A robot's forearm spans from an adapter at the elbow to one at the wrist, whose rims face each other 333.6 mm apart. Each adapter has a spigot 75.94 mm in diameter and 9.8 mm long, with sixteen radial M3 threads 6.4 mm from its rim, the first at 11.25°, and a 3 mm key pin at 0°, 2.5 mm from the rim. Rubber bands cover both screw rows; they sit on a diameter of 82.8 mm and are 12.1 mm wide at the elbow and 10 mm at the wrist. Cables run through the inside. It must take 353 Nm of bending, the base joint's peak when it swings the level forearm sideways against a stop, and 75 Nm of twist, weigh little, and come in 600 a year.

Both ends have the same diameter, so this is a job for 6061-T6 tube on a lathe, with no casting tools.

The ends are bored to 76 mm for the spigots, and the rest to 75 mm. Outside, the tube narrows from 85.6 mm at the bands' shoulders to 80.4 mm in the middle, which takes off weight and leaves a 2.7 mm wall. There 353 Nm gives 353,000/12,400 = 28 MPa, far below the 240 MPa at which 6061-T6 yields.

The weakest place is the screw row, where the wall is 3.4 mm and sixteen countersinks take up to 41 % of the girth. Even counting them at full width through the wall, the stress stays near 38 MPa. The countersinks keep the heads under the bands. Their cones are cut out to 4.36 mm from the screws' axes. A seat for the wrist's 10 mm band would have its shoulder at 3.6 mm, and they would undercut it by 0.76 mm beneath a 0.4 mm skin that no countersink can leave. So the seat is 12.1 mm wide at the wrist too, and its shoulder, 5.7 mm from the axes, clears the cones by 1.3 mm. The 10 mm band would leave 2.1 mm of this seat bare: its designer is asked to put a second elbow band, 12.1 mm wide, in its place. A slot 3.05 mm wide in each end fits over the key pin, so both adapters line up before any screw goes in.

CAD program (CadQuery, mm):

```python
"""Forearm. It lies along z, with z = 0 on the elbow joint's axis: the elbow adapter's rim is at z = 69.5, the wrist adapter's at z = 403.1. Angles count from +X, where the key pins are."""

import cadquery as cq

FOREARM = 457.9
SMALL_BRANCH = 51.5
LEAD_IN = 1  # of the arm tubes' bores
DOWEL_D = 3
KEY_SLOT, KEY_WIDE = 4.5, DOWEL_D + 0.05  # the slot in the tube's end that a dowel in each adapter clocks
FORE_ROWS = [(81.6, 42.8), (237, 40.2), (391, 42.8)]  # both bands' seats are 12.1 wide, so that the countersinks clear the shoulders
FORE_BORE = 37.5
RIM, SEAT, SPIGOT = 3.3, 41.4, 38
RADIAL_SCREW, RADIAL_AT = 3, 6.4
BEND_END = 66.2
FORE_ENDS = (BEND_END + RIM, FOREARM - SMALL_BRANCH - RIM)
RADIAL_ANGLES = [22.5 * (i + 0.5) for i in range(16)]  # between the axial screws
CLEAR = 3.4
SUNK_HEAD = 2.24


def tube_end(end, band, way):
    """From the band's edge round the end of a tube into its bore, as (r, z)."""
    return [(SEAT, band), (SEAT, end), (SPIGOT + LEAD_IN, end), (SPIGOT, end + way * LEAD_IN), (SPIGOT, band + way)]


def radial_hole(z):
    """A countersunk screw hole through the tube's wall, on +X."""
    wide, sunk = CLEAR / 2, SUNK_HEAD * RADIAL_SCREW / 2
    depth = SEAT - SPIGOT + 0.7
    return (
        cq.Workplane("XZ", origin=(SEAT, 0, z))
        .polyline([(1, 0), (1, sunk + 1), (wide - sunk, wide), (-depth, wide), (-depth, 0)])
        .close()
        .revolve(360, (0, 0), (1, 0))
    )


(z0, r0), (z1, r1), (z2, r2) = FORE_ROWS
outline = [
    *tube_end(FORE_ENDS[0], z0, 1),
    (FORE_BORE, z0 + 1),
    (FORE_BORE, z2 - 1),
    *tube_end(FORE_ENDS[1], z2, -1)[::-1],
    (r2, z2),
]
tube = (
    cq.Workplane("XZ")
    .moveTo(r2, z2)
    .threePointArc((r1, z1), (r0, z0))
    .polyline(outline, includeCurrent=True)
    .close()
    .revolve(360, (0, 0), (0, 1))
)

for end, way in zip(FORE_ENDS, (1, -1)):
    hole = radial_hole(end + way * RADIAL_AT)
    for angle in RADIAL_ANGLES:
        tube = tube.cut(hole.rotate((0, 0, 0), (0, 0, 1), angle))

# The slots for the adapters' keys, one in each end of the tube
key_slots = (
    cq.Workplane("YZ")
    .pushPoints([(0, z) for z in FORE_ENDS])
    .slot2D(2 * KEY_SLOT, KEY_WIDE, 90)
    .extrude(80)
)

result = tube.cut(key_slots)
```
